Dishes on a robot's trays must not slide when it brakes at 2.2 m/s² or stands on a 5 degree ramp. Design the removable mat that lies on each tray; 12,000 a year. It's washed daily and touches crockery.

The tray is a 4 mm aluminium plate, 484 long, with corners of 29. Between side rims 424 long it is flat over a width of 394; beyond the rims' ends the plate's edges are free. Its front edge has a finger notch, 118 wide at the edge and 90 at its bottom, which lies 223 ahead of the tray's middle. The notch must stay open. The mat must stay put without glue or tools, and may add at most 5 mm in height.

Braking on the ramp asks for a friction of about 2.2/9.81 + tan 5° = 0.31. Silicone should give that on dry china; wet dishes need a test. It also stands hot plates and daily washing. I press it in a shut mould, 3 mm thick.

To hold it without glue, lips 3 thick hang down at the front and back ends, 7 below the mat's underside. They pass the 4 mm plate by 3, so the mat hooks over both ends and lifts off by hand. With them it is 490 long.

Between the rims it is 394 wide, so it lies on the flat and doesn't climb the bends. Beyond the rims it widens to 400 and wraps the corners. At the notch the lip is left out, and the mat's own notch is 2 wider on each side than the tray's. The top edges are rounded at 2 for wiping, but not yet between the rims: there the cut to 394 comes after the rounding and leaves a square edge 425 long on each side. Round these two at 2 as well before the mould is made.

The model, in FreeCAD:

```python
"""Tray pad."""

from math import acos, sin, tan
import FreeCAD as App
import Part
from FreeCAD import Vector

TRAY_L = 490
TRAY_W = 404
PAD_T = 3
TRAY_CORNER, TRAY_BEND = 29, 5
RIM_L = 424
NOTCH_W, NOTCH_DEPTH = 110, 22
PAD_LIP = 10


def outline(corners):
    """A closed outline in XY through corners (x, y) or (x, y, radius)."""
    spots, path = [Vector(c[0], c[1], 0) for c in corners], []
    for k, corner in enumerate(corners):
        here, radius = spots[k], corner[2] if len(corner) > 2 else 0
        back, on = ((spots[i % len(spots)] - here).normalize() for i in (k - 1, k + 1))
        half = acos(back.dot(on)) / 2
        run = radius / tan(half)
        path.append((here + back * run, here + (back + on).normalize() * (radius / sin(half) - radius), here + on * run) if radius else (here,))
    edges = []
    for bend, following in zip(path, path[1:] + path[:1]):
        if len(bend) > 1:
            edges.append(Part.Arc(*bend).toShape())
        edges.append(Part.LineSegment(bend[-1], following[0]).toShape())
    return Part.Wire(edges)


UP = Vector(0, 0, 1)


def tray_plan(half_w, half_l, corner, notch):
    """A tray from above, with a hand notch in its front edge."""
    floor = TRAY_L / 2 - NOTCH_DEPTH
    edge = [(-half_w, -half_l, corner), (-notch / 2 - 4, -half_l, 6), (-notch / 2 + 10, -floor, 10), (notch / 2 - 10, -floor, 10), (notch / 2 + 4, -half_l, 6), (half_w, -half_l, corner)]
    return Part.Face(outline([*edge, (half_w, half_l, corner), (-half_w, half_l, corner)]))


TRAY_FLAT = TRAY_W / 2 - TRAY_BEND

plan = tray_plan(TRAY_FLAT + PAD_T, TRAY_L / 2, TRAY_CORNER + PAD_T, NOTCH_W + 4)
pad = plan.extrude(UP * PAD_T)
pad = pad.makeFillet(2, [e for e in pad.Edges if e.CenterOfMass.z > PAD_T - 0.01])

# lips that hook over the tray's ends
drop = PAD_T - PAD_LIP
x, y = TRAY_FLAT, TRAY_L / 2 - PAD_T
inside = Part.Face(outline([(-x, -y, TRAY_CORNER), (x, -y, TRAY_CORNER), (x, y, TRAY_CORNER), (-x, y, TRAY_CORNER)]))
lips = plan.extrude(UP * drop).cut(inside.extrude(UP * drop))
lips = lips.cut(Part.makeBox(NOTCH_W + 22, TRAY_L, -drop, Vector(-(NOTCH_W + 22) / 2, -TRAY_L, drop)))
pad = pad.fuse(lips).removeSplitter()

for side in (-1, 1):
    middle = side * (TRAY_W + 10) / 2
    pad = pad.cut(Part.makeBox(20, RIM_L + 1, 30, Vector(middle - 10, -(RIM_L + 1) / 2, -15)))

result = pad.removeSplitter()
Part.show(result)
```
